- Steadies the far end of a long lead screw that moves a submersible's trim weight. The motor's bearings are meant to take all thrust, but the screw's plain end only slips into the motor's socket: that fit alone can't hold it against a pull toward this bush of 4 kN, and of 8 kN at the drive's peak.
- Seat: a 32 mm hole through a painted aluminium plate, 15.88 mm thick.
- Screw: stainless, 24.94 mm journal, with a 40 mm shoulder that stands 5.9 mm from the plate's inner face.
- The screw needs about 1.2 mm of end float, whatever the frame's length turns out to be.
- Speed 860 rpm in either direction; radial load about 90 N, half the screw's weight.
- Runs in open sea water, without grease.
- Three a year.

The radial load is tiny: 90 N on 24.94 × 20.6 mm is 0.18 MPa, at 1.1 m/s. Corrosion and grit matter more, so I want a plain bush that sea water can lubricate. Phosphor bronze runs well on stainless steel and is turned from bar in one go.

The bore is turned to 25.2 mm. The press fit closes it by about 0.05 mm, which leaves some 0.2 mm of clearance for water and slight misalignment. The body is 32.08 mm, a press fit of 0.08 mm, and as long as the plate is thick.

A 40 mm flange faces the screw's shoulder. It is also where the frame's length error is taken out, by facing it to suit at assembly. At the nominal length 4.7 mm of it is left, which gives the 1.2 mm. A flange turned to 4.7 mm only works for a frame that comes out short: there is no stock for a long one, whose whole error adds to the float. So it is turned 8 mm thick, which covers 3.3 mm of extra length; a frame 3 mm short still leaves 1.7 mm of flange. With the plate on and the bush still out, the shoulder's distance from the plate's inner face is measured through the hole. The flange is faced to that less 1.2 mm. Only then does the plate come off again, and the bush is pressed in from its inner face.

The flange is no thrust bearing. With the screw loose in the motor's socket, 4 kN on its face is over 5 MPa at 1.4 m/s, which would soon wear the bronze away in sea water. So the trim drive's designer is asked to have the screw's end bonded into the socket at assembly, with retaining compound and the activator that it needs on stainless steel. The screw must not be run before that is done. That joint is 25 mm across and 38 mm long, less a flat; at the drive's peak of 8 kN it carries under 4 MPa, and such compounds hold well over 10 MPa.

Bronze in wet aluminium attacks the aluminium, so the plate around the bush belongs on the inspection list.

CAD program (build123d, mm):

```python
"""Screw bush. Its flange is faced to suit on assembly, to leave the lead screw its end float."""

import math
from build123d import *

X = Vector(1, 0, 0)
Z = Vector(0, 0, 1)
PLATE = 15.88
FLANGE = 8  # as turned; facing leaves 4.7 of it at the frame's nominal length
PITCH = {3: 0.5, 4: 0.7, 5: 0.8, 6: 1, 8: 1.25, 10: 1.5, 12: 1.75, 16: 2, 18: 1, 30: 2}  # M18 and M30 are fine threads
POINT = 0.6


def noted(builder, **notes):
    """The finished piece, with the sketches and lists that the workshop needs to make it."""
    piece = builder.part
    piece.notes = notes
    return piece


def facing(at, along):
    """The place whose z axis points along the given way."""
    return Plane(origin=at, z_dir=along).location


def outline(points, plane=Plane.XY):
    """A face through points (u, v); a third number rounds that corner."""
    face = Face(Wire.make_polygon([p[:2] for p in points]))
    for u, v, radius in [p for p in points if len(p) > 2]:
        face = face.fillet_2d(radius, [min(face.vertices(), key=lambda corner: math.dist((corner.X, corner.Y), (u, v)))])
    return plane * (face if face.normal_at().Z > 0 else -face)


def chamfered(points):
    """The points (r, z) of a profile; a third number breaks that corner."""
    result = []
    for before, point, after in zip(points[-1:] + points, points, points[1:] + points[:1]):
        result += [bezier([point, other], point[2] / math.dist(point[:2], other[:2])) for other in (before, after)] if len(point) > 2 else [point]
    return result


def spun(profile, arc=360):
    """The solid of a profile (r, z) turned about z."""
    return Solid.revolve(outline(chamfered(profile), Plane.XZ), arc, Axis.Z)


def drill(bores):
    """Takes the bores out of the piece that is being built. A thread is drawn at its major diameter, and its core hole runs three pitches on."""
    tools = []
    for bore in bores:
        r, depth, lead = bore.d / 2, bore.depth, 1 if bore.sink else 2
        wall = [(bore.sink / 2 + lead, -lead), (r, bore.sink / 2 - r)] if bore.sink else [(r, -lead)]
        if bore.kind == "tapped":
            wall += [(r, depth), (r - PITCH[bore.d] / 2, depth)]
            r, depth = r - PITCH[bore.d] / 2, depth + 3 * PITCH[bore.d]
        tools.append(facing(bore.at, bore.along) * spun([(0, -lead), *wall, (r, depth), (0, depth + POINT * r * (bore.kind != "faced"))]))
    if tools:
        add(tools, mode=Mode.SUBTRACT)


def bezier(points, t):
    while len(points) > 1:
        points = [(a[0] + (b[0] - a[0]) * t, a[1] + (b[1] - a[1]) * t) for a, b in zip(points, points[1:])]
    return points[0]


def key_shape(z, length, width, floor, rise):
    """A parallel key after DIN 6885 A, or its seat, on the +x side of a shaft along z."""
    with BuildPart() as part:
        with BuildSketch(Plane((floor, 0, z), x_dir=Z, z_dir=X)):
            SlotOverall(length, width)
        extrude(amount=rise)
    return part.part


profile = [(12.6, -FLANGE), (20, -FLANGE), (20, 0), (16.04, 0), (16.04, PLATE, 0.8), (12.6, PLATE, 0.5)]
grooves = ()
keyways = ()
bores = ()

with BuildPart() as part:
    add(spun(profile))
    for z, width, root in grooves:
        add(spun([(root, z), (root + 6, z), (root + 6, z + width), (root, z + width)]), mode=Mode.SUBTRACT)
    for keyway in keyways:
        add(key_shape(*keyway, 20), mode=Mode.SUBTRACT)
    drill(bores)

result = noted(part, profile=chamfered(profile), grooves=list(grooves), keyways=list(keyways), bores=list(bores))
```
